The middle section of a micro servo's housing carries motor, sensor and gear shafts. X runs along it, Y across, Z along the shafts from the servo's base (mm).
- Covers of 16.3 × 8.3 outline meet it at Z 4.6 and 11.
- Pins, 0.8 diameter, stand fast at X 0 and -4.05, Y 0. Their gears rest at Z 12.05 and 11.
- Output spindle at X 4.05, Y 0: a 2.2 × 1.2 bush from Z 10.35 carries 19 N sideways. The output gear needs backing at Z 15.45. Wheels of 3.33 radius turn about X 0 from Z 12.1 to 15.25.
- Sensor, 5.6 across the flats that face the long walls, against Z 10.3 from below, with 0.8 pegs at (4.05, 2.2) and (5.05, -2).
- Motor, 4 diameter, at (-5.59, -1.54), front at Z 9; its 2.2 pinion passes upward.
- Screws, 1 diameter, pass at (-7.1, 3.1) and (7.1, -3.1).
- Circuit board's top at Z 2.4, to be kept down.
- Lead of three 0.8 wires, side by side about Y 0, leaves at the +X end through a 2.56 wide slot in the lower cover, its floor at Z 1.1; to be gripped there.
- 200,000 a year.

Everything here hangs from one plane, so I build the part round a 0.7 mm deck at the upper joint and mould it in unfilled PA6, which flows into thin walls. The bush's 19 N spreads to 19 / (2.2 × 1.2) = 7.2 MPa, which nylon can bear.

The pins press 0.02 mm tight into blind sockets, 1.6 and 3.2 mm deep, whose tops carry the gears. The bush has the same press, entered from below.

The motor's sleeve is bored 4.16 mm with four flat lands at 4.0. The lands centre the can and leave gaps for glue. The deck dips there to give the motor its seat at Z 9.

A full tube under the output gear would hit the passing wheels, so only the half facing away from them rises to Z 15.45. Four wall ribs run down to 0.15 mm above the board, close enough to keep it in place without holding the joint open.

The model, in build123d:

```python
"""Middle case."""

import math
from build123d import *

UP = (Align.CENTER, Align.CENTER, Align.MIN)
DOWN = (Align.CENTER, Align.CENTER, Align.MAX)
SIDES = (1, -1)
LENGTH = 16.3
THICK = 8.3
CORNER = 0.9
LOWER_SEAM = 4.6
UPPER_SEAM = 11
SEAM_BREAK = 0.1
DRAFT = 0.6
WALL = 0.7  # middle case and bottom cover
COVER_WALL = 0.6
INSIDE_ROUND = 0.25
RIM_HIGH, RIM_WIDE = 0.5, 0.5  # stepped joints
RIM_PLAY = 0.03  # a side
GLUE_PLAY = 0.04  # on the diameter
SLIP_PLAY = 0.02
PRESS = 0.02  # on the diameter, of metal in plastic
END_PLAY = 0.05  # between the turning pieces and at their ends
MOTOR_PLAY, BOARD_PLAY = 0.2, 0.15  # so that neither holds the case open
LEAD_IN = 0.15
BORE_BREAK = 0.08  # lead-in of the bores under 2 mm
CENTRES = 4.05
OUTPUT = (CENTRES, 0)
SECOND_PIN = (0, 0)
FIRST_PIN = (-CENTRES, 0)
PIN_D = 0.8  # both pins stand fast in the deck and dowel the top cover; gears 1 and 3 turn on the first, 2 and 4 on the second
FIRST_PIN_FOOT = 9.4
SECOND_PIN_FOOT = 8.85
SOCKET_D = 1.8
DECK = UPPER_SEAM - WALL
LIP_FROM, LIP_TO = -2.4, 5.4
SLEEVE_BORE = 4.16  # four lands in it centre the motor, and glue fills the gaps between them
RIBS = [(-5.1, 1), (-1.4, -1), (CENTRES, 1), (CENTRES, -1)]  # x and side, where the board carries no parts
RIB_WIDE, RIB_Y = 0.8, 2.85
SEAT_D, SEAT_TOP, STEM_HOLE = 3.4, 11.85, 1.7  # the boss round the lower bush
PEDESTAL_D = 3.1  # takes a push on the horn
TONGUE_WIDE = 2.5
WELL_DEEP = 3.8
LEAD_Z = 1.4
LEAD_GAP = 0.6  # between the slot's floor and the tongue: squeezes the insulation by a quarter
SCREWS = [(-7.1, 3.1), (7.1, -3.1)]
SCREW_CLEAR = 1.1
SCREW_BOSS_D, SCREW_TUBE_D = 1.7, 2  # in the top cover, where it clears gear 3, and in the other two case parts
STAGES = [
    (0.15, 10, 19, 0.3, -0.3, 0.012, 0.012),
    (0.15, 11, 43, 0.3, -0.3, 0.012, 0.012),
    (0.2, 9, 31, 0.33, -0.07, 0.012, 0.012),
    (0.2, 9, 31, 0.35, -0.09, 0.004, 0.024),
    (0.25, 8, 24, 0.4, -0.19, 0.004, 0.02),
]
LEVELS = [(11.3, 0.6, 13.1), (12.1, 0.85, 14.2), (13.15, 0.95, 15.4), (14.25, 1, 17.15)]
PINION_HOLE = 2.5
MOTOR_CENTRES, MOTOR_BEARING = STAGES[0][0] * (STAGES[0][1] + STAGES[0][2]) / 2, math.radians(225)
MOTOR = (FIRST_PIN[0] + MOTOR_CENTRES * math.cos(MOTOR_BEARING), MOTOR_CENTRES * math.sin(MOTOR_BEARING))
MOTOR_D, MOTOR_L = 4, 12
MOTOR_FRONT = COVER_WALL - WELL_DEEP + MOTOR_PLAY + MOTOR_L
POT_PEGS = [(0, 2.2), (1, -2)]
POT_PEG_D = 0.8
OUTPUT_FOOT = 15.5
LOWER_BUSH_D = 2.2
LOWER_BUSH_L = 1.2
BOARD_Z, BOARD_T = 1.8, 0.6


def outline(inset=0.0):
    """The case's section, or one that lies inset within it."""
    with BuildSketch() as section:
        RectangleRounded(LENGTH - 2 * inset, THICK - 2 * inset, max(CORNER - inset, 0.35))
    return section.sketch


def screw_corners(radius):
    """A round of this radius about each case screw, filled out into its corner."""
    with BuildSketch() as corners:
        for x, y in SCREWS:
            with Locations((x + math.copysign(CORNER, x), y + math.copysign(CORNER, y))):
                RectangleRounded(2 * (radius + CORNER), 2 * (radius + CORNER), radius)
    return corners.sketch


def ribs(out_to):
    """The four ribs along the wide walls."""
    with BuildSketch() as section:
        with Locations(*[(x, side * (RIB_Y + out_to) / 2) for x, side in RIBS]):
            Rectangle(RIB_WIDE, out_to - RIB_Y)
    return section.sketch


def motor_room():
    """The hollow of the middle case, under the deck"""
    with BuildPart() as room:
        extrude(Plane.XY.offset(LOWER_SEAM) * outline(WALL), DECK - LOWER_SEAM, taper=DRAFT)
        fillet(room.edges().group_by(Axis.Z)[-1], INSIDE_ROUND)
        extrude(Plane.XY.offset(LOWER_SEAM) * screw_corners(SCREW_TUBE_D / 2), DECK - LOWER_SEAM, taper=-DRAFT, mode=Mode.SUBTRACT)
        # Ribs stiffen the walls; two of them guide the potentiometer by its flats
        extrude(Plane.XY.offset(LOWER_SEAM) * ribs(THICK / 2), DECK - LOWER_SEAM, mode=Mode.SUBTRACT)
        # The motor's sleeve, and the bosses under the pins
        for centre, d, foot in ((MOTOR, MOTOR_D + 2 * COVER_WALL, LOWER_SEAM), (FIRST_PIN, SOCKET_D, FIRST_PIN_FOOT - WALL), (SECOND_PIN, SOCKET_D, SECOND_PIN_FOOT - WALL)):
            with BuildSketch(Plane.XY.offset(foot)):
                with Locations(centre):
                    Circle(d / 2)
            extrude(amount=DECK - foot, taper=-DRAFT, mode=Mode.SUBTRACT)
        with BuildSketch(Plane.XY.offset(LOWER_SEAM)):
            with Locations(MOTOR):
                Circle(SLEEVE_BORE / 2)
                Rectangle(MOTOR_D, MOTOR_D, mode=Mode.INTERSECT)
        extrude(amount=MOTOR_FRONT - LOWER_SEAM)
        with Locations((*MOTOR, LOWER_SEAM)):
            Cone(MOTOR_D / 2 + LEAD_IN, MOTOR_D / 2 - SLIP_PLAY, RIM_HIGH, align=UP)
    return room.part


inner = THICK / 2 - WALL - 2 * RIM_PLAY
sockets = [(FIRST_PIN, FIRST_PIN_FOOT, UPPER_SEAM), (SECOND_PIN, SECOND_PIN_FOOT, LEVELS[1][0] - END_PLAY)]
with BuildPart() as case:
    extrude(Plane.XY.offset(LOWER_SEAM) * outline(), UPPER_SEAM - LOWER_SEAM, taper=DRAFT)
    chamfer(case.edges().group_by(Axis.Z)[0] + case.edges().group_by(Axis.Z)[-1], SEAM_BREAK)
    # Rim that pilots the top cover, open at the screws and the motor
    extrude(Plane.XY.offset(UPPER_SEAM) * outline(COVER_WALL + RIM_PLAY), RIM_HIGH)
    chamfer(case.edges().group_by(Axis.Z)[-1], LEAD_IN)
    with BuildSketch(Plane.XY.offset(UPPER_SEAM)):
        add(outline(COVER_WALL + RIM_WIDE))
        add(screw_corners(SCREW_BOSS_D / 2 + LEAD_IN))
        with Locations((MOTOR[0] - CORNER, MOTOR[1] - CORNER)):
            Rectangle(MOTOR_D + CORNER, MOTOR_D + CORNER)
    extrude(amount=RIM_HIGH, mode=Mode.SUBTRACT)
    # The deck dips to the motor's seat; pads carry gears 1 and 2
    with BuildSketch(Plane.XY.offset(UPPER_SEAM)):
        with Locations(MOTOR):
            Circle(MOTOR_D / 2 - LEAD_IN)
    extrude(amount=MOTOR_FRONT + WALL - UPPER_SEAM, mode=Mode.SUBTRACT)
    for centre, _, top in sockets:
        with Locations((*centre, MOTOR_FRONT)):
            Cylinder(SOCKET_D / 2, top - MOTOR_FRONT, align=UP)
    # Seat of the lower bush; a half tube rises from it to carry the output gear's hub
    with Locations((*OUTPUT, UPPER_SEAM)):
        Cylinder(SEAT_D / 2, SEAT_TOP - UPPER_SEAM, align=UP)
    with BuildSketch(Plane.XY.offset(OUTPUT_FOOT - END_PLAY)):
        with Locations(OUTPUT):
            Circle(PEDESTAL_D / 2)
            Circle(STEM_HOLE / 2 + END_PLAY, mode=Mode.SUBTRACT)
            Rectangle(PEDESTAL_D, PEDESTAL_D, align=(Align.MAX, Align.CENTER), mode=Mode.SUBTRACT)
    extrude(amount=SEAT_TOP + END_PLAY - OUTPUT_FOOT, taper=-DRAFT)
    add(motor_room(), mode=Mode.SUBTRACT)
    # Lips pilot the bottom cover, the ribs' ends keep the board on its ledges, and a tongue grips the lead
    with BuildSketch(Plane.XY.offset(LOWER_SEAM)):
        with Locations(*[((LIP_FROM + LIP_TO) / 2, side * (THICK / 2 - 0.75 * WALL - RIM_PLAY / 2)) for side in SIDES]):
            Rectangle(LIP_TO - LIP_FROM, WALL / 2 - RIM_PLAY)
    extrude(amount=-RIM_HIGH)
    extrude(Plane.XY.offset(LOWER_SEAM) * ribs(inner), BOARD_Z + BOARD_T + BOARD_PLAY - LOWER_SEAM)
    chamfer(case.edges().group_by(Axis.Z)[0].filter_by(Axis.X).filter_by(lambda edge: abs(edge.center().Y) > inner - RIM_PLAY), LEAD_IN)
    with Locations((LENGTH / 2 - SEAM_BREAK - COVER_WALL / 2, 0, LOWER_SEAM)):
        Box(COVER_WALL, TONGUE_WIDE, LOWER_SEAM - LEAD_Z - LEAD_GAP / 2, align=DOWN)
    chamfer(case.edges().group_by(Axis.Z)[0], LEAD_IN)
    # Holes for pinion, lower bush, pegs, pins and screws
    with Locations((*MOTOR, MOTOR_FRONT)):
        Cylinder(PINION_HOLE / 2, WALL, align=UP, mode=Mode.SUBTRACT)
    with Locations(Pos(*OUTPUT, DECK) * Rot(X=180)):
        CounterSinkHole((LOWER_BUSH_D - PRESS) / 2, LOWER_BUSH_D / 2 + LEAD_IN, LOWER_BUSH_L + END_PLAY, 90)
        Hole(STEM_HOLE / 2, SEAT_TOP - DECK)
    with Locations(*[Pos(CENTRES + x, y, DECK) * Rot(X=180) for x, y in POT_PEGS]):
        CounterSinkHole((POT_PEG_D + GLUE_PLAY) / 2, POT_PEG_D / 2 + LEAD_IN, WALL, 90)
    for centre, foot, top in sockets:
        with Locations((*centre, top)):
            CounterSinkHole((PIN_D - PRESS) / 2, PIN_D / 2 + BORE_BREAK, top - foot, 60)
    with BuildSketch(Plane.XY.offset(UPPER_SEAM)):
        with Locations(*SCREWS):
            Circle(SCREW_CLEAR / 2)
    extrude(amount=LOWER_SEAM - UPPER_SEAM, taper=-DRAFT, mode=Mode.SUBTRACT)

result = case.part
```
